We need a finger grip for a spring-loaded retaining pin on a laboratory instrument, 600 a year. The user, often gloved, pulls it 4 mm, turns it 90° and lets go; it must then stay out. Turned back, it must drop home and be unable to rotate.

All positions are from the instrument's side face, outwards positive. The pin ends in a male M3 thread from +1.5 to +5.5 mm. Around it is a fixed brass bush, 12 mm in diameter, with its rim at +5. A slot 7.3 mm wide runs right across the bush, with its floor at +1.2. The parked grip rests on that rim.

The spring pulls inwards with 2.2 N at rest and 4.2 N fully out. Nothing limits the space beyond the rim. Expect daily wiping with 70% ethanol.

The grip has to fit the slot one way and bridge it the other. I turn a 10 mm foot and mill two flats 7.0 mm apart, which leaves 0.15 mm at each side in the slot. Crosswise, the foot's rounded ends overlap the rim by up to 1.35 mm each, ample for 4.2 N.

The underside is at +1.5, 0.3 mm above the slot's floor, so the grip doesn't hold the pin off its seat. A 4 mm pull lifts it to +5.5, clear of the rim for turning.

From +9.5 to +13 the ends widen to 14 mm. That gives fingertips a 2 mm lip to pull on, with 4.5 mm of space between it and the rim. Sharp edges there can tear a glove, so all edges from +9.5 outwards have a 0.3 mm chamfer, which leaves 1.7 mm of the lip's underside flat. The foot's four upright edges have the same chamfer, as fingertips under the lip touch them too. The flats run the full height, so they are milled in one pass per side and also show which way the pin is turned.

A blind M3 hole, tapped 5 mm deep, takes the pin's 4 mm of thread. It must be fixed with permanent thread lock, with the underside at +1.5, or the quarter turns can unscrew the grip. The material is 303 stainless, which machines easily and withstands the ethanol.

CAD program (build123d, mm):

```python
"""Pin knob."""

from build123d import *

CUT = Mode.SUBTRACT
STAND = (Align.CENTER, Align.CENTER, Align.MIN)


def centred(length, width, z0, z1):
    """A room's limits: x0, x1, y0, y1, z0, z1."""
    return -length / 2, length / 2, -width / 2, width / 2, z0, z1


KNOB_D = 14
KNOB_FLATS = 7
KNOB_Z = 1.5
KNOB_END = 13
KNOB_FOOT = [(5, KNOB_Z), (5, KNOB_END - 1)]  # runs up into the lip, so that the flats stay whole
KNOB_LIP = [(KNOB_D / 2, 9.5), (KNOB_D / 2, KNOB_END)]
MILLED = centred(KNOB_D + 2, KNOB_FLATS, KNOB_Z, KNOB_END)
EDGE_BREAK = 0.3  # on edges that a hand meets
METRIC = {3: (0.5, 2.5), 4: (0.7, 3.3), 5: (0.8, 4.2), 6: (1, 5)}  # pitch and core


def across(axis, start, end):
    """The sketch plane of a feature that runs along an axis from start to end."""
    return {"x": Plane.YZ.offset(start), "y": Plane.XZ.offset(-end), "z": Plane.XY.offset(start)}[axis]


def prism(axis, start, end, corners, mode=Mode.ADD, taper=0):
    """Extrudes an outline; a corner's third number is its radius."""
    with BuildSketch(across(axis, start, end)) as outline:
        Polygon(*[c[:2] for c in corners], align=None)
        for u, v, radius in (c for c in corners if len(c) == 3 and c[2]):
            fillet(outline.vertices().sort_by_distance((u, v, 0))[0], radius)
    extrude(outline.sketch, end - start, dir=across(axis, start, end).z_dir, taper=taper, mode=mode)


def block(room, radius=0, axis="z", mode=Mode.ADD):
    spans = {"x": room[:2], "y": room[2:4], "z": room[4:]}
    start, end = sorted(spans.pop(axis))
    (u0, u1), (v0, v1) = spans.values()
    prism(axis, start, end, [(u0, v0, radius), (u1, v0, radius), (u1, v1, radius), (u0, v1, radius)], mode)


def rounds(places, d, start, end, mode=CUT):
    with Locations(*[place * Pos(Z=start) for place in places]):
        Cylinder(d / 2, end - start, align=STAND, mode=mode)


def turned(profile, bore=0):
    """Revolves (radius, z) points about z."""
    with BuildSketch(Plane.XZ) as half:
        Polygon((bore / 2, profile[0][1]), *profile, (bore / 2, profile[-1][1]), align=None)
    revolve(half.sketch, Axis.Z)


def slopes(half):
    """Points of the 45 degree slopes that break the lip's rims, at this half width."""
    low, inner = KNOB_LIP[0][1], half - EDGE_BREAK
    rise = (KNOB_END - low) / 2
    return [(inner, low), (inner + rise, low + rise), (inner, KNOB_END)]


def threads(places, d, depth, through=False):
    """Tapped holes below the places; a blind one is tapped two pitches and drilled four beyond the screw."""
    pitch, core = METRIC[d]
    rounds(places, d, -depth - (0 if through else 2 * pitch), 0)
    if not through:
        rounds(places, core, -depth - 4 * pitch, 0)


with BuildPart() as knob:
    turned(KNOB_LIP)
    block(MILLED, mode=Mode.INTERSECT)
    chamfer(knob.edges().filter_by(Axis.Z), EDGE_BREAK)
    with BuildPart(mode=Mode.INTERSECT):  # breaks the rims of the round ends
        turned(slopes(KNOB_D / 2))
    side = slopes(KNOB_FLATS / 2)  # and those of the flats
    prism("x", -KNOB_D, KNOB_D, side + [(-y, z) for y, z in reversed(side)], Mode.INTERSECT)
    with BuildPart() as foot:
        turned(KNOB_FOOT)
        block(MILLED, mode=Mode.INTERSECT)
        chamfer(foot.edges().filter_by(Axis.Z), EDGE_BREAK)  # the underside keeps its full width on the rim
    threads([Pos(Z=KNOB_Z) * Rot(X=180)], 3, 4)

result = knob.part
```
